With its motor off, a drone's winch is held by a pawl. Design the toothed wheel that the pawl drops into.

Datum: the winch shaft's axis; z = 0 is the pawl's inner face, with +z toward the spool.
- Shaft: 6 mm, with a 2 mm cross hole at z = 4.5 mm.
- Pawl: 5 mm thick, from z = 0 to −5 mm. Its nose reaches down to 18.2 mm above the axis and takes the push endwise.
- Bearing: face at z = 11.5 mm, inner ring 8.2 mm outside. The wheel keeps it in its seat with 0.4 mm of play and must not touch its outer ring.
- Holding torque: 1.27 N m against paying out, which turns the wheel clockwise seen from the spool; the wheel turns freely the other way.
- When the motor stops, a 54 mm winding may run back at most 10 mm of line.
- Stay within 25 mm of the axis.
- Damp air, thousands of engagements; 24 a year.

Run-back sets the tooth count. The winding's girth is 170 mm, so 17 teeth would just do; 24 give 7.1 mm and leave a reserve.

The teeth are drawn from 34.4 to 40 mm diameter, and their root radii fill the gaps up to 35.4 mm. So the pawl's nose, 18.2 mm from the axis, reaches 1.8 mm into them and stays 0.5 mm off the bottom. Their holding faces are radial, and flat over the outer 1.5 mm, and the backs slope so the pawl rides over when winding in. The force is at most 1.27 N m / 18.2 mm = 70 N, small for a 4 mm thick steel tooth. Wear is the real concern, hence 420 stainless hardened to 48 HRC.

The blank is turned, the teeth are milled and the cross hole drilled before hardening; grinding follows.

A 14 mm hub surrounds the cross pin. From it an 8 mm nose reaches to z = 11.1 mm, 0.4 mm short of the bearing, and can touch only the inner ring. Tooth roots and hub steps have 0.8 mm radii, since hard steel cracks from sharp corners.

The model, in build123d:

```python
"""Ratchet. z = 0 where its teeth meet its hub."""

import math
from build123d import *

CHEEK_X = 16
CHEEK_T = 6
SHAFT_D = 6
END_PLAY = 0.4
NOSE_D = 8
CROSS_PIN = 2
RATCHET_X, RATCHET_W, RATCHET_D, RATCHET_ROOT, RATCHET_TEETH, RATCHET_HUB = -33.5, 4, 40, 34.4, 24, 14  # a tooth is 7 mm of line
RATCHET_HUB_L, RATCHET_FILLET, RATCHET_LAND = 9.5, 0.8, 1.5
RATCHET_NOSE = -RATCHET_X - CHEEK_X - CHEEK_T - END_PLAY
RATCHET_PIN_X = -29
X = (1, 0, 0)
Z = (0, 0, 1)
DOWN = (0, 0, -1)


def polar(radius, angle, side=0):
    """The point at a radius and angle, and to one side of that ray."""
    c, s = math.cos(math.radians(angle)), math.sin(math.radians(angle))
    return radius * c - side * s, radius * s + side * c


def boss(at, way, d, length, mode=Mode.ADD):
    """A round feature that starts at a point."""
    with Locations(Plane(at, z_dir=way)):
        Cylinder(d / 2, length, align=(Align.CENTER, Align.CENTER, Align.MIN), mode=mode)


def bore(at, way, d, depth):
    boss(at, way, d, depth, Mode.SUBTRACT)


def ratchet_outline():
    """Each tooth's steep face looks toward the way that the spool pays out."""
    step = 360 / RATCHET_TEETH
    corners = [polar(d / 2, 90 + k * step + turn) for k in range(RATCHET_TEETH) for d, turn in ((RATCHET_ROOT, 0), (RATCHET_D, 0), (RATCHET_D, RATCHET_LAND))]
    with BuildSketch(mode=Mode.PRIVATE) as teeth:
        Polygon(*corners, align=None)
        fillet([v for v in teeth.vertices() if math.hypot(v.X, v.Y) < RATCHET_ROOT / 2 + 1], RATCHET_FILLET)
    return teeth.sketch


with BuildPart() as ratchet:
    extrude(ratchet_outline(), amount=RATCHET_W, dir=DOWN)
    boss((0, 0, 0), Z, RATCHET_HUB, RATCHET_HUB_L)
    boss((0, 0, 0), Z, NOSE_D, RATCHET_NOSE)
    roots = [(RATCHET_HUB / 2, 0), (NOSE_D / 2, RATCHET_HUB_L)]
    fillet([edge for edge in ratchet.edges().filter_by(GeomType.CIRCLE) if (round(edge.radius, 3), round(edge.arc_center.Z, 3)) in roots], RATCHET_FILLET)
    Hole(SHAFT_D / 2)
    bore((-RATCHET_HUB, 0, RATCHET_PIN_X - RATCHET_X), X, CROSS_PIN, 2 * RATCHET_HUB)

result = ratchet.part
```
